Design the roof piece of a rover's weather cover. Along x, rearward from mid-wheelbase, it rests on a front hoop from −560 to −500 mm and a rear hood from 680 to a raked edge, 749 at the hem and 866 at the crown. Both follow one arch: crown 1,133 mm up, 923 mm wide at the hem, 646 up. Between them it lies on a 2 mm rubber seal on the roof plate, from x = −145 to 678 and 150 to 200 mm wide. Hook tape on hoop, hood and seal holds it. Two side pieces get sewn on along a seam that climbs from 655 mm at the front to 1,072 at the rear. Through the roof come an arm's collar at x = 115 (176 mm across, with a 132 mm wide tail to x = 402), a 104 mm beacon foot at −85, and a mast with feet, 132 × 40 mm, at 551, with a 19 mm cable grommet 31 mm to each side of the middle. Other fittings are screwed down through the cloth: two risers at x = −528 and 826, each by two M6 screws 25 mm left and 40 mm right of the middle, and a beacon at 735, by two M4 screws 47 mm to each side, with its lead in the middle. It must keep rain and ash out and lift off for service. Two a year.

The arch bends in one direction only, so a flat cut lies on it without darts. I take 0.5 mm coated fabric and cut it by laser, which also makes the openings and screw holes exactly. The coating is polyurethane: PVC would give off hydrogen chloride in the beam.

Its edge runs 12 to 15 mm below the side pieces' seam, but only 9 mm at the front corner, where the hem cuts it off, and that lap takes the stitching. The side pieces lie on top, so the roof piece also runs down the hood on each side as a 60 mm facing, and their rear edges have cloth behind them. But that way the lap opens uphill: with stitches alone, rain off the roof would run in behind the side pieces and through the needle holes. So after sewing, each seam gets a 25 mm polyurethane tape, heat-sealed on from 10 mm above the side piece's edge. The 15 mm below that edge cover the whole lap with its stitches. The tape bonds to the coating, so I ask the side pieces' designer for the same coated fabric. The model shows the cloth as it is cut, without the tape.

The openings follow the collar and the beacon foot with 1 mm to spare. The one round the mast leaves 2 mm lengthwise and 23 mm on each side, where the cable grommets lie. The rubber seal has the same openings and fills the gap between cloth and roof plate. But rain that falls in there has no drain, and hook tape isn't watertight: it would seep between seal and cloth and drip inside. Round each opening the seal must get a closed ring of 6 mm butyl tape in place of the hook tape; its narrowest rim, before the front beacon, is 7 mm. The ring peels off with the cloth and is renewed when that goes back on. The model still lacks the butyl rings. The cloth lifts off once the arm, the mast and the fittings that stand on it are away. Front and rear edges stop 4 mm short of hoop and hood, where they can't be caught and peeled back. Small holes pass the screws of the roof fittings at both ends, and the rear beacon's lead.

The model, in CadQuery:

```python
"""Cover top. A facing runs down the hood on each side, under the side panel's rear edge.
Here x points to the rover's right, y is the height over the ground, and z is the brief's x."""

from math import copysign, cos, radians, sin
import cadquery as cq

CLEARANCE = {2.5: 2.9, 3: 3.4, 4: 4.5, 5: 5.5, 6: 6.6, 8: 9.0, 10: 11.0, 12: 13.0}  # ISO 273 medium
CELL, BIG_CELL = 30, 40  # slotted profiles, slot 8
SIDE_RAIL_X = (-658, 749)
LONGERON_Z = 1034
ROOF_PLATE_T = 12
SPINE_Z = LONGERON_Z + CELL + BIG_CELL
ROOF_Z = SPINE_Z + CELL / 2 + ROOF_PLATE_T
HOOP_T, COVER_T, HEM_Z, COVER_LAP = 2, 0.5, 646, 12  # the lap is sewn, then a 25 mm tape is heat-sealed over it from outside
ARCH_TOP = ROOF_Z + HOOP_T
ARCH_HALF = (105, (1200, 10), 4, (125, 66), 4, (900, 9))  # from the crown out: flats, and (radius, angle) of its curves
COVER_FRONT = -560
COVER_REAR = SIDE_RAIL_X[1]
COVER_RAKE = 0.24
SEAM_Z = (652, 1072)
ROOF_ARM_X = 115
COLLAR_R = 88
COLLAR_L = 287
COLLAR_W = 132
MAST_X = 551
BEACON_X = (-85, 735)
BEACON_SCREW_R = 47
OUTRIGGER_X = (-528, 826)
RISER_SCREW_Y = (-25, 40)


def walk(start, heading, moves, offset=0.0):
    """Start, middle, end and last heading of each flat and bend, at an offset to the left."""
    # moves: the length of a flat, or (radius, angle) of a bend, positive to the left
    here, legs = start + polar(offset, heading + 90), []
    for move in moves:
        if isinstance(move, tuple):
            r = copysign(move[0], move[1]) - offset
            middle, end = [here + polar(r, heading + 90) - polar(r, heading + 90 + move[1] * f) for f in (0.5, 1)]
            heading += move[1]
        else:
            middle, end = None, here + polar(move, heading)
        legs.append((here, middle, end, heading))
        here = end
    return legs


def strip(path, right, left):
    """The section of a bent sheet that lies between two offsets from a path."""
    there = [(middle, end) for _, middle, end, _ in walk(*path, right)]
    back = [(middle, start) for start, middle, _, _ in reversed(walk(*path, left))]
    start = walk(*path, right)[0][0]
    corner = walk(*path, left)[-1][2]
    section = cq.Workplane("XY", origin=(0, 0, COVER_FRONT - 10)).moveTo(start.x, start.y)
    for middle, end in [*there, (None, corner), *back]:
        if middle is None:
            section = section.lineTo(end.x, end.y)
        else:
            section = section.threePointArc((middle.x, middle.y), (end.x, end.y))
    return section.close()


def polar(r, angle):
    return cq.Vector(r * cos(radians(angle)), r * sin(radians(angle)), 0)


def arch_path():
    """The hoops' outer face, from the left hem over the roof to the right one."""
    half = [(move[0], -move[1]) if isinstance(move, tuple) else move for move in ARCH_HALF]
    end, heading = walk(cq.Vector(0, ARCH_TOP, 0), 0, half)[-1][2:]
    skirt = (end.y - HEM_Z) / -sin(radians(heading))
    hem = end + polar(skirt, heading)
    return cq.Vector(-hem.x, hem.y, 0), -heading, [skirt, *half[:0:-1], 2 * half[0], *half[1:], skirt]


def rear_edge(z, back=0):
    return COVER_REAR + back + COVER_RAKE * (z - HEM_Z), z


def roof_plan():
    """A workplane just under the roof, with the rover's x and y."""
    return cq.Workplane("ZX", origin=(0, ARCH_TOP - 5, 0))


def collar_plan(grow=0.0):
    r, half = COLLAR_R + grow, COLLAR_W / 2 + grow
    return (
        roof_plan()
        .center(ROOF_ARM_X, 0)
        .polyline([(-r, -r), (r, -r), (COLLAR_L + grow, -half), (COLLAR_L + grow, half), (r, r), (-r, r)])
        .close()
        .extrude(10)
        .edges("|Y exc (<Z or >Z)")
        .fillet(150 + grow)
        .edges("|Y and <Z")
        .fillet(r - 1)
        .edges("|Y and >Z")
        .fillet(14 + grow)
    )


side = [(COVER_FRONT + 4, SEAM_Z[0] - COVER_LAP), rear_edge(SEAM_Z[1] - COVER_LAP - 20, -64), rear_edge(HEM_Z - 5, -64), rear_edge(HEM_Z - 5, -4), rear_edge(1200, -4), (COVER_FRONT + 4, 1200)]

# Cloth that follows the arch, trimmed to an outline in side view
trim = cq.Workplane("ZY", origin=(600, 0, 0)).polyline(side).close().extrude(1200)
cover = strip(arch_path(), 0, COVER_T).extrude(1500).intersect(trim)

# Roof openings
beacon = roof_plan().center(BEACON_X[0], 0).circle(53).extrude(10)
mast = roof_plan().center(MAST_X, 0).rect(136, 86).extrude(10).edges("|Y").fillet(3)
cover = cover.cut(collar_plan(1)).cut(beacon).cut(mast)

# Screw holes of the risers and the rear beacon, and the beacon's cable hole
riser_holes = roof_plan().pushPoints([(x, y) for x in OUTRIGGER_X for y in RISER_SCREW_Y]).circle(CLEARANCE[6] / 2).extrude(10)
beacon_screws = roof_plan().pushPoints([(BEACON_X[1], -BEACON_SCREW_R), (BEACON_X[1], BEACON_SCREW_R)]).circle(4.5 / 2).extrude(10)
beacon_cable = roof_plan().center(BEACON_X[1], 0).circle(12 / 2).extrude(10)

result = cover.cut(riser_holes).cut(beacon_screws).cut(beacon_cable)
```
